- Sliding nut that sets the rest height of a pipette's plunger.
- Datum: the underside of a fixed ledge, on the axis, z up. A spring holds the nut against it with 5.5 to 8.1 N. The ledge's hole is 8.8 mm.
- Spindle: brass, M5 x 0.8. Its hexagon shoulder must be stopped at z −7, and the 8 mm hub above it at z +3.
- Two handle ribs on ±y stop the nut turning. At the ledge they are 1.8 mm wide and their inner ends are 7.14 mm from the axis; they get thinner downward.
- The nut slides down and back at each stroke, by 4.2 to 19.4 mm as the volume is set. It is turned against only at rest.
- Torque: 50 N mm at worst.
- Free round space below the ledge: 17 mm.
- Make 100,000 a year.

It slides on plastic ribs and carries a brass thread, both without oil, so acetal is the choice. The thread is moulded on an unscrewing core.

The two stop heights give a nut 10 mm long: 7 mm below the ledge and a 3 mm boss above it. The boss is 7.6 mm across and passes the 8.8 mm hole.

A 16.6 mm flange seats on the ledge over a wide ring, so the nut returns square each time. The flange is only 2.8 mm thick; below it a slim body of about 8.7 mm surrounds the thread, which keeps the walls even.

Two notches, 2.08 mm wide, run on the ribs. At rest they have about 0.26 mm of play, or 2° of turn. That is 0.8 × 2 / 360 = 0.004 mm of height. Each rib takes about 50 / (2 × 7.6) = 3.3 N.

The part in CadQuery (millimetres):

```python
"""Stroke nut. Its notches run on the handle's ribs

z 0 is the nut's lower end here; the ledge's underside, the brief's datum, is at z 7.
LEDGE and FRAME_TOP are heights in the handle.
"""

from math import radians, tan
import cadquery as cq

DRAFT = 0.55
PLAY = 0.25
FIT = 0.1
SPINDLE_D = 5
RIB_W, RIB_R = 1.3, 7.4  # the stroke nut's guides
LEDGE = 91.5
FRAME_TOP = 62
LID_T = 2
NUT_D = 16.6
NUT_H = 7
BOSS_D = 7.6
BOSS_H = 3
LID_TOP = FRAME_TOP + LID_T


def lean(height):
    """What a drafted wall moves over this height."""
    return height * tan(radians(DRAFT))


notch_r = RIB_R - lean(LEDGE - LID_TOP) - 0.15
notch_w = RIB_W + 2 * lean(LEDGE - LID_TOP) + PLAY

flange = (
    cq.Workplane("XY", origin=(0, 0, NUT_H))
    .circle(NUT_D / 2)
    .extrude(-2.8)
    .pushPoints([(0, notch_r + 3 / 2), (0, -notch_r - 3 / 2)])
    .rect(notch_w, 3)
    .cutThruAll()
)

core = (
    cq.Workplane("XZ")
    .polyline(
        [
            (0, 0),
            (4.3, 0),
            (4.4, NUT_H),
            (BOSS_D / 2, NUT_H),
            (BOSS_D / 2 - FIT, NUT_H + BOSS_H),
            (0, NUT_H + BOSS_H),
        ]
    )
    .close()
    .revolve(360, (0, 0, 0), (0, 1, 0))
)

nut = flange.union(core).faces(">Z").workplane(origin=(0, 0, 0)).hole(SPINDLE_D)

result = nut
```
